In a robot cleaner, a blower stands under a flat duct. Its suction inlet and its outlet lie side by side in the same face, and both joints must be tight.

- Faces: parallel, 2.5 mm apart once both parts are screwed down.
- Inlet: round, 24 mm, taken as the origin.
- Outlet: a rectangle from 9.5 to 23.5 mm to the rear and 28 to 44 mm to the right, with 2 mm corners. The blower's rim round its outer sides is 2 mm wide.
- Up to 9 kPa between inlet and outlet.
- The blower hums on soft mounts, so the joint must not stiffen it.
- Fitted by hand before the duct goes on; 60,000 a year.

Soft closed-cell foam seals at low force and lets the blower move; open cells would let air through. It is cut from 3.5 mm sheet on a steel-rule die, and the 2.5 mm gap squeezes it by 1 mm, a little under a third.

The inlet gets a ring 6 mm wide. The outlet's frame is 3.6 mm wide and so covers the 2 mm rim with some to spare. Both openings match the ports, so no foam stands in the stream.

A strip 8 mm wide joins ring and frame. The fitter places one piece, and each seal locates the other. Two loose rings would use a little less foam but could be set askew or left out.

CAD program (CadQuery, mm):

```python
"""Blower gasket. x is forward, y left, z up from the blower's face; the inlet's centre is at BLOWER_AT, not at the origin."""

import math
import cadquery as cq

BLOWER_AT = (24.5, -46)
BLOWER_INLET_D = 24
BLOWER_OUTLET = (1, 15, -90, -74)
THICKNESS = 3.5


def bearing(a, b):
    return math.degrees(math.atan2(b[1] - a[1], b[0] - a[0]))


def disc(d, at=(0, 0)):
    return cq.Workplane("XY").center(*at).circle(d / 2).extrude(THICKNESS)


def rect(x0, x1, y0, y1, r):
    return (
        cq.Workplane("XY")
        .center((x0 + x1) / 2, (y0 + y1) / 2)
        .rect(x1 - x0, y1 - y0)
        .extrude(THICKNESS)
        .edges("|Z")
        .fillet(r)
    )


def slot(a, b, width):
    return (
        cq.Workplane("XY")
        .center((a[0] + b[0]) / 2, (a[1] + b[1]) / 2)
        .slot2D(math.dist(a, b) + width, width, bearing(a, b))
        .extrude(THICKNESS)
    )


x0, x1, y0, y1 = BLOWER_OUTLET
ring = (
    disc(BLOWER_INLET_D + 12, BLOWER_AT)
    .union(slot(BLOWER_AT, (x1 - 3, y1), 8))
    .union(rect(x0 - 3.6, x1 + 3.6, y0 - 3.6, y1 + 3.6, 2))
)

result = ring.cut(disc(BLOWER_INLET_D, BLOWER_AT)).cut(rect(*BLOWER_OUTLET, 2))
```
